Design the link between wrist roll and wrist bend on a 350 kg robot. Both axes cross at the wrist centre, the datum: x runs rearward along the roll axis, y along the bend axis.

- Roll reducer: output face at x = 238 mm, 125 mm pilot, ten M12 threads on 166 mm.
- Bend reducer: output face at y = +75, 104 mm pilot, twelve M12 screws on 138 mm.
- On the other side the wrist body, with a 108 mm boss whose face lies at y = -57, turns on a 60 × 85 × 13 bearing, from y = -70 to -83, with a seal for a 65 mm land from -57 to -67. The bend reducer alone locates that body sideways.
- Inside, in grease: two 84 mm bevel gears that mesh at the centre, a 54 mm pair within them that drives the cross shaft, an 84 mm quill on the roll axis, whose 123 mm flange and screw heads lie from x = 220 to 234, and a cross shaft in two 42 × 12 bearings, from y = -43 and -85.
- Load: 350 kg at 461 mm from the centre; 4,900 N m peak about either axis.
- 300 a year.

The inside sets the shape. A 94 mm bore along x clears the quill by 5 mm a side, and a 98 mm bore along y lets a bevel gear in from the bend reducer's side. Ductile iron, sand cast round one core, follows both.

The tube is 118 mm outside. Holding the load, it sees 3,433 N × 0.63 m / 96 cm³ = 23 MPa. Its rear flange is 24 mm thick, and ten M12 drawn to 55 kN grip with 10 × 55 × 0.15 × 0.083 = 6.8 kN m, above the 4.9 peak.

Opposite the bend reducer stands a hollow stub: 65 mm for the seal, 60 for the bearing, 52 at the tip. The bearing's seat is 17 mm long, so the 13 mm ring can slide 2 mm either way and doesn't fight the reducer over the body's place.

Inside the stub, a 35 mm waist between two 42 mm seats gives the cross shaft's bearings their shoulders. Two grease plugs serve the chamber.

CAD program (FreeCAD, mm):

```python
"""Wrist neck."""

import math
import FreeCAD as App
import Part
from FreeCAD import Vector

PITCH = {4: 0.7, 6: 1, 8: 1.25, 10: 1.5, 12: 1.75, 16: 2, 24: 3, 30: 3.5}
CLEARANCE = {4: 4.5, 6: 6.6, 8: 9, 10: 11, 12: 13.5, 16: 17.5}


def moved(x, y, z=0.0):
    return App.Placement(Vector(x, y, z), App.Rotation())


def rotation(axis, angle):
    return App.Placement(Vector(0, 0, 0), App.Rotation(axis, angle))


HERE = App.Placement()
FLIP = rotation(Vector(0, 1, 0), 180)
NEAR = rotation(Vector(1, 0, 0), 90)  # z toward -y
FAR = rotation(Vector(0, 0, 1), 180) * NEAR  # z toward +y
REARWARD = rotation(Vector(1, 1, 1), 120)  # x toward +y, y toward +z, z toward +x


def lift(z):
    return moved(0, 0, z)


def circle_of(count, diameter, start=0.0):
    turns = [math.radians(start + 360 * k / count) for k in range(count)]
    return tuple((diameter / 2 * math.cos(a), diameter / 2 * math.sin(a)) for a in turns)


class Bolts:
    """A pattern of screws. The tapped piece lies under z = 0 of `at`; the heads bear at z = grip."""

    def __init__(self, at, points, d, length, grip, fine=0, drilled=0):
        self.at = at
        self.points = points
        self.d = d
        self.length = length
        self.grip = grip
        self.fine = fine
        self.drilled = drilled  # a grease way that runs on from the thread

    def on(self, place):
        return Bolts(place * self.at, self.points, self.d, self.length, self.grip, self.fine, self.drilled)

    def places(self, z=0.0):
        return [self.at * moved(x, y, z) for x, y in self.points]

    @property
    def pitch(self):
        return self.fine or PITCH[self.d]

    @property
    def core(self):
        return round(self.d - self.pitch + 0.001, 1)

    @property
    def thread_depth(self):
        return math.ceil(self.length - self.grip + 1.5 * self.pitch)

    @property
    def drill_depth(self):
        return self.drilled or math.ceil(self.thread_depth + 2 * self.pitch)


class Seat:
    """A stepped bore under z = 0 of `at`: (diameter, depth) from the mouth inward, with a lead-in."""

    def __init__(self, at, steps, lead=1):
        self.at = at
        self.steps = steps
        self.lead = lead

    def on(self, place):
        return Seat(place * self.at, self.steps, self.lead)


class Ring:
    """Catalogue sizes of a bearing, seal or washer."""

    def __init__(self, bore, outside, width):
        self.bore = bore
        self.outside = outside
        self.width = width

    @property
    def seat(self):
        return self.outside - PRESS

    @property
    def sliding_seat(self):
        return self.outside + SLIP / 2


class Bevel:
    """Catalogue bevel gear; z runs from the apex of its pitch cone to the back of its hub."""

    def __init__(self, back):
        self.back = back


class Reducer:
    """Two-stage cycloidal unit with its lip seal: the output face is z = 0, the input lies toward +z."""

    def __init__(self, pilot, output_bolts):
        self.pilot = pilot
        self.output_bolts = output_bolts


PRESS = 0.02  # a shaft over its bore
SLIP = 0.04  # a spigot under its bore
DRAFT = 1.5
EDGE_BREAK = 0.5  # on machined edges that a hand meets; the fettler breaks those that no cutter reaches
PILOT_HEIGHT = 4
SHIM = 1  # as drawn; each is picked from 0.5 to 1.5, in steps of 0.05, to set a bevel mesh or a taper bearing's preload
FLOAT = 1  # half the room on each side of the inner ring that slides on the stub
END_PLAY = 0.2  # a short shaft's spacer is so much longer than the housing between its outer rings
BALL_6004 = Ring(20, 42, 12)  # deep groove ball bearing 6004 C3
BALL_6912 = Ring(60, 85, 13)  # sealed deep groove ball bearing 6912-2RS C3
SEAL_65 = Ring(65, 90, 10)  # rotary shaft seal with dust lip, nbr
PLUG = Bolts(HERE, ((0, 0),), 10, 8, 0, fine=1, drilled=27)  # DIN 908 grease plug
HOME_HOLE = Seat(HERE, ((8, 10),), 0)  # a gauge enters one on each side of a joint when that axis stands at zero
# sealed and greased hollow cycloidal reducer, built to order, 90:1, 1960 N m
R_REDUCER = Reducer(125, Bolts(FLIP, circle_of(10, 166, 18), 12, 40, 24))
# cycloidal reducer, size 200, 90:1, 1960 N m
B_REDUCER = Reducer(104, Bolts(HERE, circle_of(12, 138, 15), 12, 80, 62))  # its output screws grip with 6800 N m
MITRE = Bevel(42)
ANGLE_BEVEL = Bevel(72)
R_DRIVE_AT = 238
R_DRIVE = lift(R_DRIVE_AT)
R_HOME = rotation(Vector(0, 0, 1), 72) * REARWARD  # between two screws of the neck
NECK_R = 59
NECK_FLANGE = R_DRIVE_AT - R_REDUCER.output_bolts.grip
NECK_SKIN = [(0, 0), (NECK_R, 0), (NECK_R, 170), (68, NECK_FLANGE - 8), (68, NECK_FLANGE), (101, NECK_FLANGE, EDGE_BREAK), (101, R_DRIVE_AT), (0, R_DRIVE_AT)]
NECK_RIB = [(50, -62, 6), (192, -80, 8), (192, 80, 8), (50, 62, 6)]
KNUCKLE_FACE = 75
STUB_ROOT = 70
STUB_END = 98
KNUCKLE = [(0, KNUCKLE_FACE), (88, KNUCKLE_FACE), (88, 46), (72, 28), (70, -38, 6), (36, -STUB_ROOT + 1), (34, -STUB_END), (0, -STUB_END)]
CHEEK_FACE, CHEEK_R = 57, 54
STUB = ((SEAL_65.bore, CHEEK_FACE - 3), (BALL_6912.bore - SLIP / 2, STUB_ROOT - 2 * FLOAT), (52, STUB_ROOT + BALL_6912.width + 2 * FLOAT))
STUB_RELIEF_D = 2 * CHEEK_R + 8
B_DRIVE = FAR * lift(KNUCKLE_FACE)
B_PILOT = Seat(B_DRIVE, ((B_REDUCER.pilot, PILOT_HEIGHT + 2),))
NECK_PILOT = Seat(REARWARD * R_DRIVE, ((R_REDUCER.pilot, 20),))
KNUCKLE_FLOOR = 33
SLANT_APEX = 170
CROSS_SPACER = (MITRE.back + SHIM + BALL_6004.width, SLANT_APEX - ANGLE_BEVEL.back - SHIM - BALL_6004.width)  # from, to; it takes the end screws' pull past the balls
CROSS_SEATS = [Seat(FAR * lift(-KNUCKLE_FLOOR), ((BALL_6004.seat, CROSS_SPACER[0] - KNUCKLE_FLOOR),), 0),
               Seat(NEAR * lift(STUB_END), ((BALL_6004.sliding_seat, STUB_END - CROSS_SPACER[1] + END_PLAY), (35, 45)), 0.5)]
PLUG_BOSS_D = 22
NECK_PLUGS = [PLUG.on(moved(0, 8) * side * lift(74)) for side in (HERE, FLIP)]  # grease inlet and outlet of the knuckle
NECK_HOMES = [HOME_HOLE.on(REARWARD * lift(NECK_FLANGE + 12) * R_HOME * lift(NECK_SKIN[-2][0])), HOME_HOLE.on(moved(0, -20, KNUCKLE[4][0] + 1))]  # for R and for B


def broken(profile):
    """The corners of a profile; one that is given as (r, z, c) is chamfered by c."""
    points = []
    for k, (r, z, *size) in enumerate(profile):
        if not size:
            points.append((r, z))
            continue
        for other in (profile[k - 1], profile[(k + 1) % len(profile)]):
            share = size[0] / math.dist((r, z), other[:2])
            points.append((r + (other[0] - r) * share, z + (other[1] - z) * share))
    return points


def turned(profile, at=HERE):
    """Revolves a profile of (r, z) about the z axis of `at`."""
    points = [Vector(r, 0, z) for r, z in broken(profile)]
    section = Part.Face(Part.makePolygon(points + points[:1]))
    return section.revolve(Vector(0, 0, 0), Vector(0, 0, 1), 360).transformed(at.toMatrix())


def barrel(diameter, start, end, at=HERE):
    return Part.makeCylinder(diameter / 2, end - start).transformed((at * lift(start)).toMatrix())


def rounded_rim(shape, height, edge):
    """Rounds the edges that lie at z = height."""
    return shape.makeFillet(edge, [e for e in shape.Edges if abs(e.CenterOfMass.z - height) < 1e-4])


def boss(diameter, start, end, at, edge):
    """A round boss with draft, widest at its start, with a rounded rim."""
    height = end - start
    cone = Part.makeCone(diameter / 2, diameter / 2 - height * math.tan(math.radians(DRAFT)), height)
    return rounded_rim(cone, height, edge).transformed((at * lift(start)).toMatrix())


def outline(corners, inset=0.0, z=0.0):
    """A wire round corners of (x, y, radius), drawn in by `inset`, at height z."""
    arcs = []
    for k, (x, y, radius) in enumerate(corners):
        corner = Vector(x, y, z)
        last, following = corners[k - 1], corners[(k + 1) % len(corners)]
        before = (Vector(last[0], last[1], z) - corner).normalize()
        after = (Vector(following[0], following[1], z) - corner).normalize()
        half = before.getAngle(after) / 2
        inward = (before + after).normalize()
        centre = corner + inward * (radius / math.sin(half))
        reach = radius / math.tan(half)
        share = (radius - inset) / radius
        ends = (corner + before * reach, centre - inward * radius, corner + after * reach)
        arcs.append([centre + (point - centre) * share for point in ends])
    edges = []
    for k, arc in enumerate(arcs):
        edges.append(Part.Arc(*arc).toShape())
        edges.append(Part.LineSegment(arc[2], arcs[(k + 1) % len(arcs)][0]).toShape())
    return Part.Wire(edges)


def drafted(corners, height, edge):
    """An outline drawn up with draft, with a rounded rim."""
    inset = height * math.tan(math.radians(DRAFT))
    block = Part.makeLoft([outline(corners), outline(corners, inset, height)], True, True)
    return rounded_rim(block, height, edge)


def stepped_hole(steps, lead=0.0):
    """What a stepped hole takes away under z = 0: (diameter, depth) from the mouth inward."""
    profile, top = [(0, 0)] + [(steps[0][0] / 2 + lead, 0)] * bool(lead), lead
    for diameter, depth in steps:
        if depth > top:
            profile += [(diameter / 2, -top), (diameter / 2, -depth)]
            top = depth
    return turned(profile + [(0, -top)])


def copies(shape, places):
    return [shape.transformed(place.toMatrix()) for place in places]


def tapped(*patterns):
    return [hole for bolts in patterns for hole in copies(stepped_hole([(bolts.d, bolts.thread_depth), (bolts.core, bolts.drill_depth)]), bolts.places())]


def cleared(bolts):
    """Clearance holes."""
    return copies(stepped_hole([(CLEARANCE[bolts.d], bolts.grip)]), bolts.places(bolts.grip))


def bored(*seats):
    return [hole for seat in seats for hole in copies(stepped_hole(seat.steps, seat.lead), [seat.at])]


def wrist_neck_skin():
    rib = drafted(NECK_RIB, 9, 4)
    skin = turned(NECK_SKIN, REARWARD).multiFuse([turned(KNUCKLE, FAR), rib, rib.mirror(Vector(0, 0, 0), Vector(0, 0, 1))]).removeSplitter()
    for plug in NECK_PLUGS:
        skin = boss(PLUG_BOSS_D, -10, 0, plug.at, 2).fuse(skin).removeSplitter()
    return skin


def wrist_neck_room():
    """Room for the quill and the two bevel pairs"""
    quill = barrel(94, 29, R_DRIVE_AT + 50, REARWARD)
    return quill.fuse(barrel(98, -KNUCKLE_FLOOR, KNUCKLE_FACE + 50, FAR))


neck = wrist_neck_skin().cut(wrist_neck_room())
(land, face), (seat, root), (tip, step) = STUB
neck = neck.cut(turned([(land / 2, face), (STUB_RELIEF_D / 2, face), (STUB_RELIEF_D / 2, STUB_END), (tip / 2, STUB_END), (tip / 2, step), (seat / 2, step, 1), (seat / 2, root), (land / 2, root, 1)], NEAR))
for hole in bored(B_PILOT, NECK_PILOT, *CROSS_SEATS, *NECK_HOMES):
    neck = neck.cut(hole)
neck = neck.cut(cleared(R_REDUCER.output_bolts.on(REARWARD * R_DRIVE)))
neck = neck.cut(tapped(B_REDUCER.output_bolts.on(B_DRIVE), *NECK_PLUGS))

result = neck.removeSplitter()
Part.show(result)
```
